At the head of a robot's lift, two leaf chains turn over a pair of these rollers, whose axes are 90 mm apart; the chains are 12 mm high and 21 mm wide over their pins, run 38 mm to each side of the roller's middle, and their centre line must pass 38 mm from its axis. The roller turns on a fixed 25 mm axle in two bearings 6205 (52 mm outside, 15 wide), between side plates 330 mm apart with a 2 mm shim ring at each end, and a cover lies 3 mm outside the chains. Together the chains load it with up to 12.3 kN at 50 mm/s, and the yearly need is 80.

The chain's centre line and height fix the tread at 2 × 38 - 12 = 64 mm. I turn the roller from S355 tube, 72 mm outside and 46 mm inside, which saves drilling out 326 mm of bar.

Two grooves, 24 mm wide and 4 mm deep, guide the chains. The cover is only 3 mm away, so a slack chain meets it before it can climb out. As the tread is fixed, deeper grooves would only take a larger tube and more turning.

The weakest section is under a groove, where 9 mm of wall remains. Each bearing carries 6.2 kN, 117.5 mm from the nearer chain, so the moment is 724 N m. On a 64/46 mm tube that makes 38 MPa.

Each end has a 15 mm deep bearing seat, bored 0.02 mm under size so that the outer ring turns with the roller. The 46 mm bore forms the shoulder behind it. The grooves' edges are broken 0.3 mm.

The model, in OpenSCAD:

```openscad
// Chain roller.

$fn = 96;

SIDES = [-1, 1];
EDGE_BREAK = 0.3;
END_CHAMFER = 1;
ROLLER_D = 72;
ROLLER_TREAD = 64;
ROLLER_BORE = 46;
ROLLER_L = 326;
ROLLER_BEARING = [25, 52, 15];  // ISO 15 size 6205
CHAIN_Y = 38;
CHAIN_W = 18;

eps = 0.01;

half = ROLLER_L / 2;
seat = ROLLER_BEARING[1] - 0.02;
width = ROLLER_BEARING[2];

module body_section() {
    r = ROLLER_D / 2;
    c = END_CHAMFER;
    polygon([
        [seat / 2, -half + c],
        [seat / 2 + c, -half],
        [r - c, -half],
        [r, -half + c],
        [r, half - c],
        [r - c, half],
        [seat / 2 + c, half],
        [seat / 2, half - c],
        [seat / 2, half - width],
        [ROLLER_BORE / 2, half - width],
        [ROLLER_BORE / 2, width - half],
        [seat / 2, width - half]
    ]);
}

// Chain groove, flared at the mouth to break its edges
module groove_section(w) {
    r = ROLLER_D / 2;
    flare = EDGE_BREAK + eps;
    polygon([
        [ROLLER_TREAD / 2, -w / 2],
        [r - EDGE_BREAK, -w / 2],
        [r + eps, -w / 2 - flare],
        [r + eps, w / 2 + flare],
        [r - EDGE_BREAK, w / 2],
        [ROLLER_TREAD / 2, w / 2]
    ]);
}

rotate_extrude()
    difference() {
        body_section();
        for (s = SIDES)
            translate([0, s * CHAIN_Y])
                groove_section(CHAIN_W + 6);
    }
```
